The column of the palletizer has a round hand hole, 120 mm in diameter, in its flat rear face. A fitter reaches the counterweight's chain anchors through it, perhaps once a year. In between it must be closed, so that nobody puts a hand in while the counterweight runs past, and so that sack dust stays out.

Taking the hole's centre as datum, the column has four M6 threads on a 142 mm circle, at 45° to the vertical. The wall is 8 mm thick and flat for more than 130 mm each way from the centre. Nothing may stick into the hole, because the counterweight passes close behind the wall. The cover carries no load beyond a knock or someone leaning on it. Quantity: 60 a year.

A flat disc is enough, because the column's face is flat and nothing may reach into the hole. It is laser-cut from 2 mm DC01 sheet, tumbled to take the edge off, and painted.

The diameter is 160 mm, so the disc overlaps the hole by 20 mm all round. That gives the four 6.6 mm screw holes a place on the given 142 mm circle, with 7.7 mm of metal toward the hand hole and 5.7 mm toward the rim.

It weighs 0.3 kg, so one hand holds it while the other starts the screws. The holes lie at equal angles, and the disc fits in any of four positions and either way round.

CAD program (FreeCAD, mm):

```python
"""Hand cover."""

import math

import FreeCAD as App
import Part
from FreeCAD import Vector

CLEAR = {4: 4.5, 5: 5.5, 6: 6.6, 8: 9, 10: 11, 12: 13.5, 16: 17.5}


def polar(radius, angle):
    return radius * math.cos(math.radians(angle)), radius * math.sin(math.radians(angle))


def circle_of(d, count, start=0):
    return [polar(d / 2, start + 360 * k / count) for k in range(count)]


HATCH_T = 2
HAND_COVER_D = 160
HAND_COVER_SCREWS = circle_of(142, 4, 45)


def holes(spots, d):
    return [Part.makeCylinder(d / 2, HATCH_T, Vector(x, y, 0)) for x, y in spots]


part = Part.makeCylinder(HAND_COVER_D / 2, HATCH_T)
part = part.cut(holes(HAND_COVER_SCREWS, CLEAR[6]))

result = part
Part.show(result)
```
